A toothed idler in a linear module turns on this axle, and the axle is also what gets moved to tension the belt. The belt pulls with up to 1,000 N.

From the middle of the axle: two ball bearings of 12 mm bore are centred at ±8.5 mm, and only their outer rings turn. The inner rings must slide on by hand. Two M5 screws at ±26.5 mm cross the axle at right angles and pull it against the belt. Two M4 set screws at ±18 mm press on it from the same side to lock it. Its ends slide in a guide 12.05 mm high and 69 mm wide overall, with its corners rounded to 3.5 mm. The place is dry and indoors. 500 a year.

Each M5 screw takes 500 N, 18 mm outside the nearer bearing's centre. That bends the pin with 9 N m, or 53 MPa at 12 mm diameter, which is light work for C45 steel. The set screws add more than that when they are tightened. They have no heads to rub, so at 1.5 N m and a friction of 0.15 each presses with about 2,800 N, 8.5 mm inside its M5 screw, which adds 24 N m. The 33 N m together make about 195 MPa, still well under C45's yield strength of at least 340 MPa.

The inner rings don't turn, so they need no press fit. I grind the whole pin to 11.98, which slides through both bearings and along the guide. With a single diameter it can be turned, tapped across and ground centreless, without centre holes, then blackened.

The pulling screws engage M5 threads cut right through the 12 mm, so no nuts are needed. At 63 mm long, 2.5 mm of steel remains between each thread and the end of the pin, and the pin just suits the guide. Between its rounded corners the guide is flat for 62 mm, so the chamfered pin has only about 0.5 mm of room at each end. The ends have 0.5 mm chamfers to lead into the bearings.

The part in OpenSCAD (millimetres):

```openscad
// Idler axle.

$fn = 96;

AXLE_D = 12;
AXLE_L = 63;
JACKS = [for (s = [-1, 1]) s * 26.5];
SLIP = 0.02;
SHAFT_CHAMFER = 0.5;

module shaft(d, l, c) {
    r = d / 2;
    rotate_extrude()
        polygon([
            [0, -l / 2],
            [r - c, -l / 2],
            [r, -l / 2 + c],
            [r, l / 2 - c],
            [r - c, l / 2],
            [0, l / 2]
        ]);
}

difference() {
    shaft(AXLE_D - SLIP, AXLE_L, SHAFT_CHAMFER);
    for (y = JACKS)
        translate([0, 0, y])
            rotate([0, 90, 0])
                cylinder(d = 5, h = AXLE_D, center = true);
}
```
